A mains plug stands up through the top of a drive housing, and we need a lid over it that a fitter can take off with a screwdriver and nobody opens by accident.

Datum: a point on the rear edge of the housing's top; x right, z forward, y up. The plug is centred at x 25, is 22.5 wide, spans z 47.5 to 59.6 and stands 9 high. Its cable leaves to the rear. The housing's top has four openings: x 62.5 to 65.4 on both sides of the datum, z 34 to 44.5, where the wall is 3.0 thick; and x 51.4 to 54.3 on both sides, z 5 to 9.5, wall 3.2. The housing ends at x 71.5, and the lid mustn't pass z 84, where the front panel starts. Mains inside, so it needs a warning and mustn't feed a flame. 8,000 a year.

The lid needs springy catches and a flame-retardant skin: PC V0, injection moulded in one piece.

It is 144 wide, 83.7 deep and 15.5 high. Under the 2.5 mm roof there are 13 mm, so the plug has 4 mm of air above it. The cable leaves through a notch in the rear wall, about 10 wide and 9 high.

Four hooks hang from the roof into the housing's openings and catch 0.2 below its wall. Their barbs stand out 0.7 and are ramped both ways, so the lid presses on and prises off. A notch in each side wall, 10 long and 1.5 high, takes the screwdriver.

Over each barb the roof has a window. Blades of the mould reach through it to form the catch, so the mould needs no slides. A warning triangle is sunk 0.5 into the roof, beside a keyhole-shaped recess. As drawn it holds only a plain bar, which doesn't tell anyone of the mains inside. Before the mould is cut, the bar must become a lightning flash 7.5 high, as in ISO 7010 W012.

The model, in CadQuery:

```python
"""Top cover. Origin on its rim, in the middle of the rear edge; y is up."""

import math
import cadquery as cq

DRAFT, DEEP_DRAFT, SHUT_OFF = 0.5, 1, 3  # degrees: outside and inside of the housing's top wall, and the ends of the lid's hooks
PLAY = 0.2  # round moulded and stamped pieces
SIDES = (1, -1)
DRIVE_RIGHT = 122.5
RIM_WALL = 2.6
DRIVE_RIM = 78
COVER_WALL = 2.5
COVER_FACE = 84
LID_LEFT, LID_HIGH, CORD_NOTCH = -21, 15.5, 9
LID_MIDDLE, LID_HALF = (LID_LEFT + DRIVE_RIGHT + 0.5) / 2, (DRIVE_RIGHT + 0.5 - LID_LEFT) / 2
LID_HOOKS = ((LID_HALF - 6.7, (33.5, 45), 4.3), (54.2, (4.5, 10), 3.6))  # x from the middle, z, and the window over the barb
PRY_NOTCH, KEYHOLE_Z, KEYHOLE_RADII, KEYHOLE_TAIL, WARNING_AT, WARNING_RADII = (43, 53), 52.5, (7, 4.8), 18, (23, 24.5), (11.5, 9)
SUPPLY_PLUG_X = 76


def upward(y, up=1):
    """Sketch in z and x, grow along y."""
    return cq.Workplane(cq.Plane(origin=(0, y, 0), xDir=(0, 0, 1), normal=(0, up, 0)))


def block(z0, z1, x0, x1, start, end, radius=0, draft=0):
    """A block from start to end in y, narrowing toward its end."""
    up = 1 if end > start else -1
    sketch = cq.Sketch().rect(abs(z1 - z0), abs(x1 - x0))
    if radius:
        sketch = sketch.vertices().fillet(radius)
    return (
        upward(start, up)
        .center((z0 + z1) / 2, up * (x0 + x1) / 2)
        .placeSketch(sketch)
        .extrude(abs(end - start), taper=draft)
    )


def hook_catch(span):
    """Just under the housing's top wall, which thickens toward the back."""
    return -RIM_WALL - (DRIVE_RIM - span[0]) * math.tan(math.radians(DEEP_DRAFT - DRAFT)) - PLAY


def cord_notch():  # for the supply cable
    cord = SUPPLY_PLUG_X - LID_MIDDLE
    corners = [(cord - 6, -1), (cord - 5, CORD_NOTCH), (cord + 5, CORD_NOTCH), (cord + 6, -1)]
    return cq.Sketch().polygon([*corners, corners[0]]).vertices(">Y").fillet(4)


wall, roof = COVER_WALL, LID_HIGH - COVER_WALL
lid = block(0, COVER_FACE - 0.3, -LID_HALF, LID_HALF, 0, LID_HIGH, 1.2, 1.5).faces(">Y").edges().fillet(0.5)
cavity = block(2, COVER_FACE - 2.3, 2 - LID_HALF, LID_HALF - 2, 0, roof, 1.2, 1.5).faces(">Y").edges().fillet(0.7)
lid = lid.cut(cavity)

for s in SIDES:
    for x, span, window in LID_HOOKS:
        catch = hook_catch(span)
        barb = [(x - 0.3, catch - 2.7), (x + 0.7, catch - 1), (x + 0.7, catch - 0.6), (x, catch + 0.1)]  # ramped both ways, so a screwdriver prises it off
        hook = [(x - 1.9, roof), (x - 1.5, catch - 2.7), *barb, (x - 0.15, roof)]
        leg = (
            cq.Workplane("XY", origin=(0, 0, span[0] - 1))
            .polyline([(s * u, y) for u, y in hook])
            .close()
            .extrude(span[1] - span[0] + 2)
            .intersect(block(span[0] - 0.1, span[1] + 0.1, s * (x - 5), s * (x + 5), roof, catch - 3, draft=SHUT_OFF))
        )
        lid = lid.union(leg)
        lid = lid.cut(block(span[0] - 0.2, span[1] + 0.2, s * (x - 0.2), s * (x + window), LID_HIGH, roof, draft=1))
    lid = lid.cut(block(*PRY_NOTCH, s * (LID_HALF - 3), s * (LID_HALF + 1), 0, 1.5))  # for a screwdriver
lid = lid.cut(cq.Workplane("XY", origin=(0, 0, -1)).placeSketch(cord_notch()).extrude(5))

# Keyhole recess and warning triangle
outer, inner = KEYHOLE_RADII
floor = roof + 1.1
keyhole = (
    upward(floor)
    .center(KEYHOLE_Z, 0)
    .circle(outer)
    .circle(inner)
    .extrude(LID_HIGH - floor)
    .cut(block(KEYHOLE_Z + 3, KEYHOLE_Z + outer + 1, -outer, outer, floor, LID_HIGH))
    .union(block(KEYHOLE_TAIL, KEYHOLE_Z - 4, -2.5, 2.5, floor, LID_HIGH))
)
lid = lid.cut(keyhole)

warning_z, warning_x = WARNING_AT
warning = (
    upward(LID_HIGH - 0.5)
    .center(warning_z, warning_x)
    .transformed(rotate=(0, 0, 180))
    .polygon(3, 2 * WARNING_RADII[0])
    .polygon(3, 2 * WARNING_RADII[1])
    .extrude(0.5)
    .union(block(warning_z - 4.5, warning_z + 3, warning_x - 0.6, warning_x + 0.6, LID_HIGH - 0.5, LID_HIGH))
)
lid = lid.cut(warning)

result = lid
```
